Please design one number wheel that serves for units, tens and hundreds in a counter. The wheels stand side by side at 5 mm pitch, 15 mm in diameter, with ten digits each.

Take the wheel's driven end as zero.
- Bearing: a fixed plastic journal, 4.35 mm in diameter.
- Carry pinions: one at each end, on pins 4.2 mm off the wheel's axis. Six leaves, 0.7 mm wide, reach 2.35 mm from the pin.
- At the driven end the pinion enters 0.8 mm. It turns by two leaves to move this wheel one digit. A fixed plate, 10.8 mm in diameter, follows it and ends 1.9 mm in.
- At the far end the next pinion reaches 2.0 mm into the wheel. Its other three leaves stop 0.9 mm in. This wheel must turn it by two leaves once a turn and hold it still otherwise.

Forces are finger-light, and no oil is used. Three per counter, 6,000 a year.

Two leaves must equal one digit, or 36°, so the driven end has 20 inside tooth gaps. Each is 1 mm wide for a 0.7 mm leaf and runs out to 13.4 mm diameter. The bore inside the teeth is 11.4 mm, which clears the fixed plate.

The far end holds the carry to the next wheel. A ring of 11.8 mm inside diameter blocks the pinion's long leaves. Two teeth above it move the pinion on by two leaves once per revolution, and a 1 mm notch lets a long leaf pass. On the hundreds wheel this end has no work, but one shape needs only one mould.

A web 0.8 mm thick separates the 2.0 mm driven side from the 2.1 mm carry side. That makes 4.9 mm in all and leaves 0.1 mm between wheels. The bore is 4.5 mm.

Acetal slides dry on the journal. Both sets of teeth open towards the ends, so a plain two-part mould releases them.

A blank rim couldn't be read, so the ten digits are pad-printed on it before assembly, in white on black acetal. They are 3.5 mm high and 36° apart, which is 4.7 mm along the rim, each with its top towards the next number. Seen from the far end they rise anticlockwise, with the 0 opposite the carry notch, which puts the carry between 9 and 0 at this counter's window. A peg in the notch sets the wheel for printing. Ink holds poorly on acetal, so the rim is plasma-treated first.

CAD program (CadQuery, mm):

```python
"""Digit wheel."""

import cadquery as cq

GAP = 0.1
WHEEL_D = 15
WHEEL_PITCH = 5
WHEEL_WEB = 0.8
WHEEL_BORE = 4.5
RING_TEETH, RING_TIP, RING_ROOT, RING_GAP = 20, 11.4, 13.4, 1  # inside teeth on the driven side
CARRY_DEPTH, CARRY_W, LOCK_D, LOCK_W = 2.1, 2.9, 11.8, 0.9  # two carry teeth over a locking ring on the other


def drum(start, end):
    """A drum with a locking ring and two carry teeth in its far end, and a notch through the ring between them."""
    carry = (
        cq.Workplane("XY", origin=(0, 0, end))
        .circle(RING_ROOT / 2)
        .extrude(LOCK_W - CARRY_DEPTH)
        .moveTo(0, 0)
        .rect(WHEEL_D, CARRY_W, centered=(False, True))
        .cutBlind(LOCK_W - CARRY_DEPTH)
    )
    lock = (
        cq.Workplane("XY", origin=(0, 0, end))
        .circle(LOCK_D / 2)
        .extrude(-CARRY_DEPTH)
        .moveTo(0, 0)
        .rect(RING_ROOT / 2, RING_GAP, centered=(False, True))
        .extrude(-CARRY_DEPTH)
    )
    return (
        cq.Workplane("XY", origin=(0, 0, start))
        .circle(WHEEL_D / 2)
        .extrude(end - start)
        .cut(carry)
        .cut(lock)
    )


length = WHEEL_PITCH - GAP
ring_depth = length - CARRY_DEPTH - WHEEL_WEB
ring = (
    cq.Workplane("XY")
    .circle(RING_TIP / 2)
    .extrude(ring_depth)
    .polarArray(RING_TIP / 2, 0, 360, RING_TEETH)
    .rect(RING_ROOT - RING_TIP, RING_GAP)
    .extrude(ring_depth)
)
# The digits are printed on the rim: 0 on -X, opposite the notch, and rising anticlockwise seen from +Z
wheel = (
    drum(0, length)
    .cut(ring)
    .faces(">Z")
    .workplane(origin=(0, 0, 0))
    .hole(WHEEL_BORE)
)

result = wheel
```
